When a vehicle is hoisted, its sprung drive units drop until the guide bushes meet a stop at the foot of their posts; this part is that stop, eight to a vehicle and 960 a year. The post is 25 mm in diameter with an M10 thread in its end, and the screw's head is 17.5 mm across. The bush comes down round the post on the same axis and ends in a flat ring from 35 to 44 mm in diameter. It rests there with about 285 N, and knocks of 1 kN may occur in dusty surroundings.

The stop must be wider than the post and reach under the ring of the bush, so it is a plain disc of 44 mm, the same diameter as the bush. A standard M10 washer is too small to reach the ring.

The bush pushes it away from the post, so the screw's head carries it, not the post's end. From the head's edge to the middle of the ring is 11 mm. With 6 mm of thickness, a knock of 1 kN bends it at the head with roughly 33 MPa, so it stays flat.

The bore is 11 mm, a clearance hole for M10. Free-cutting steel suits a piece that is turned and parted from bar by the hundred. The edges have 0.5 mm chamfers, and zinc plating keeps rust away under the vehicle.

The model, in CadQuery:

```python
"""Rebound washer."""

import cadquery as cq

BUSH_D = 44
WASHER_BORE = 11
THICKNESS = 6
EDGE = 0.5  # lead-in chamfer on each edge

result = (
    cq.Workplane("XY")
    .circle(BUSH_D / 2)
    .circle(WASHER_BORE / 2)
    .extrude(THICKNESS)
    .faces("|Z")
    .edges()
    .chamfer(EDGE)
)
```
